- Housing of a manual clamping plate on a milling table. Datum: centre of the top face, x right, y back.
- Four 16 mm pull studs, 60 HRC, on a 52 square: bores 16 H6, 21 deep. They are gripped 13 to 14.6 down and pushed outward.
- Two round-ended slides, 40.9 x 17.6 x 25, axis 13 down, enter at front and rear. Outer faces start at y ±54 and move 6 inward. A floating 12 mm screw joins them.
- Slide stops: upright 6 x 20 dowels at x ±20.5, y ±42.5.
- Machine: M10 cap screws on an 82 square, under 7 mm high caps sealing in 17.5 bores; central spigot 20 x 3; pin 10 x 8 at x 41.
- Top: M5 threads 10 deep on a 30 square; central 20 H7 probing bore, 4.5 deep.
- Pull 18 kN, double if the key is abused. Coolant and chips must drain.
- Limit 125 x 125 x 28. 1,500 a year.

Hard studs and coolant call for a hard stainless body: 420, milled from plate, vacuum hardened, then ground on both faces and in the locating bores.

It is 108 square and 25 high, which leaves 4 mm under the stud bores for a floor and the drain channels. The slides run in two blind pockets, 41.1 x 17.8 and 34 deep. A through slot would leave a 4.1 mm roof, too thin for the 4.5 mm probing bore and the M5 threads, so a 40 mm web stays between the pockets, with a 13 mm passage for the screw.

Each pocket breaks into its stud bores by a window. The locating land ends 5.5 mm down, above the window. A lower land starts 15.1 mm down and backs the stud's head against the sideways push. Between them the bore is relieved to 16.6.

Drains of 5.5 mm and a chute under each pocket lead into two base channels, 10 x 2.5, open at the left side.

CAD program (CadQuery, mm):

```python
"""Body. Origin in the centre of the base, z up: the brief's datum, the top face, lies at z = 25."""

from math import radians, tan
import cadquery as cq

SIDE, HEIGHT, CORNER, EDGE = 108, 25, 5, 1
BREAK = 0.3  # broken edges
ROOT = 0.5  # inside corners of hardened pieces
STUD_PITCH, STUD_D, STUD_LEAD, LAND = 52, 16, 1, 5.5  # zero 52 plate: four bores 16 H6
STUD_DEPTH = 21
RELIEF_D, RELIEF_H = 16.6, 8.5  # between the locating land and the land that backs the stud's head
RAMP_H = (RELIEF_D - STUD_D) / 2 / tan(radians(15))  # leads the stud's head into the lower land
DRAIN_D, DRAIN_SINK = 5.5, 9.5
CHANNEL_W, CHANNEL_H = 10, 2.5  # in the base, from the drains out to the left side
CHUTE_L, CHUTE_H = 30, 5  # opens the room ahead of each slide into its channel
MOUNT_PITCH, MOUNT_D, HEAD_D = 82, 11, 17.5  # for ISO 4762 M10
HEAD_DEPTH = 17.2
MOUNT_SINK = 12
RING_LEAD, RING_ANGLE = 1.2, 20  # lead-in for the cap's O-ring
DOWEL_X, DOWEL_D, DOWEL_DEPTH = 41, 10, 10  # 10 H7 in the base: sets the plate's angle on the machine
CENTRING_DEPTH = 3.5  # 20 H7 in the base, in line with the datum bore: centres the plate on the machine
INDEX_PITCH, INDEX_D, INDEX_SINK = 30, 5, 6.5
INDEX_THREAD, INDEX_DEPTH = 10, 13
M5_CORE, DRILL_POINT = 4.2, 140
DATUM_D, DATUM_LEAD = 20, 0.5  # 20 H7, probed as the work zero with a ball of 4 at most
DATUM_DEPTH = 4.5
AXIS_Z = 12
POCKET_W, POCKET_H = 41.1, 17.8
POCKET_DEPTH, WEB_HOLE = 34, 13
STOP_X, STOP_Y = 20.5, 42.5
STOP_D = 6
STOP_HOLE, STOP_DEPTH = STOP_D - 0.02, 21  # 6 R6, a press fit
STOPS = [(x, y) for y in (-STOP_Y, STOP_Y) for x in (-STOP_X, STOP_X)]


def square(pitch):
    return [(x * pitch / 2, y * pitch / 2) for x, y in ((-1, -1), (1, -1), (1, 1), (-1, 1))]


def point_length(d):
    return d / 2 / tan(radians(DRILL_POINT / 2))


def turned(points):
    """A solid of revolution about z from (radius, height) points."""
    return cq.Workplane("XZ").polyline(points).close().revolve(360, (0, 0, 0), (0, 1, 0))


def drilled(d, depth):
    """A blind hole with its drill point, downward from the origin."""
    return turned([(0, 0), (0, -depth - point_length(d)), (d / 2, -depth), (d / 2, 0)])


def bored(d, depth, lead, angle=45):
    """A flat-bottomed bore with a lead-in and a root radius, downward from the origin."""
    mouth = d / 2 + lead * tan(radians(angle))
    bore = turned([(0, 0), (0, -depth), (d / 2, -depth), (d / 2, -lead), (mouth, 0)])
    return bore.faces("<Z").edges().fillet(ROOT)


def milled(length, depth):
    """A round-ended slot of the channel's width along x, with a root radius, upward from the origin."""
    return cq.Workplane("XY").slot2D(length, CHANNEL_W).extrude(depth).faces(">Z").edges().fillet(ROOT)


def placed(tool):
    """The tool as a function of its location, for cutEach."""
    return lambda loc: tool.val().moved(loc)


def level(z):
    return cq.Workplane("XY", origin=(0, 0, z))


stud_bore, datum_bore = bored(STUD_D, STUD_DEPTH, STUD_LEAD), bored(DATUM_D, DATUM_DEPTH, DATUM_LEAD)
head_bore, index_hole = bored(HEAD_D, HEAD_DEPTH, RING_LEAD, RING_ANGLE), drilled(M5_CORE, INDEX_DEPTH)
centring_bore = bored(DATUM_D, CENTRING_DEPTH, BREAK)
channel, chute = milled(SIDE + CHANNEL_W, CHANNEL_H), milled(CHUTE_L, CHUTE_H)
relief = turned(
    [
        (0, -LAND),
        (RELIEF_D / 2, -LAND),
        (RELIEF_D / 2, -LAND - RELIEF_H),
        (STUD_D / 2, -LAND - RELIEF_H - RAMP_H),
        (0, -LAND - RELIEF_H - RAMP_H),
    ]
)

body = (
    cq.Workplane("XY")
    .box(SIDE, SIDE, HEIGHT, centered=(True, True, False))
    .edges("|Z")
    .chamfer(CORNER)
    .edges("#Z")
    .chamfer(EDGE)
)

# A slide pocket in front and behind, and the screw's passage through the web between them
pocket = (
    cq.Workplane("XZ", origin=(0, -SIDE / 2, AXIS_Z))
    .slot2D(POCKET_W, POCKET_H)
    .extrude(-POCKET_DEPTH)
    .faces(">Y")
    .edges()
    .fillet(ROOT)
)
passage = cq.Workplane("XZ", origin=(0, SIDE / 2, AXIS_Z)).circle(WEB_HOLE / 2).extrude(SIDE)
body = (
    body.cut(pocket)
    .cut(pocket.mirror("XZ"))
    .faces("<Y or >Y")
    .edges(cq.selectors.BoxSelector((-POCKET_W, -SIDE, 2 * EDGE), (POCKET_W, SIDE, HEIGHT - 2 * EDGE)))
    .chamfer(BREAK)
    .cut(passage)
)

# Stud bores: each opens into a pocket by a window
body = (
    body.copyWorkplane(level(HEIGHT))
    .pushPoints(square(STUD_PITCH))
    .cutEach(placed(stud_bore), True)
    .pushPoints(square(STUD_PITCH))
    .cutEach(placed(relief), True)
    .copyWorkplane(level(HEIGHT - STUD_DEPTH))
    .pushPoints(square(STUD_PITCH))
    .cskHole(DRAIN_D, DRAIN_SINK, DRILL_POINT)
)

# Mounting holes, orientation holes and the datum bore
body = (
    body.copyWorkplane(level(HEIGHT - HEAD_DEPTH))
    .pushPoints(square(MOUNT_PITCH))
    .cskHole(MOUNT_D, MOUNT_SINK, 90)
    .copyWorkplane(level(HEIGHT))
    .pushPoints(square(MOUNT_PITCH))
    .cutEach(placed(head_bore), True)
    .pushPoints(square(INDEX_PITCH))
    .cskHole(INDEX_D, INDEX_SINK, 90, INDEX_THREAD)
    .pushPoints(square(INDEX_PITCH))
    .cutEach(placed(index_hole), True)
    .cut(datum_bore.translate((0, 0, HEIGHT)))
)

# Base: a channel under each pair of drains, a chute from each pocket, holes for the stop pins and the dowel
for y in (-STUD_PITCH / 2, STUD_PITCH / 2):
    body = body.cut(chute.translate((0, y, 0))).cut(channel.translate(((STUD_PITCH - SIDE) / 2, y, 0)))
base = cq.Workplane(cq.Plane(origin=(0, 0, 0), xDir=(1, 0, 0), normal=(0, 0, -1)))
for places, d, depth in ((STOPS, STOP_HOLE, STOP_DEPTH), ([(DOWEL_X, 0)], DOWEL_D, DOWEL_DEPTH)):
    body = (
        body.copyWorkplane(base)
        .pushPoints(places)
        .cutEach(placed(drilled(d, depth)), True)
        .pushPoints(places)
        .cskHole(d, d + 2 * BREAK, 90, depth)
    )
body = body.cut(centring_bore.rotate((0, 0, 0), (1, 0, 0), 180))

result = body
```
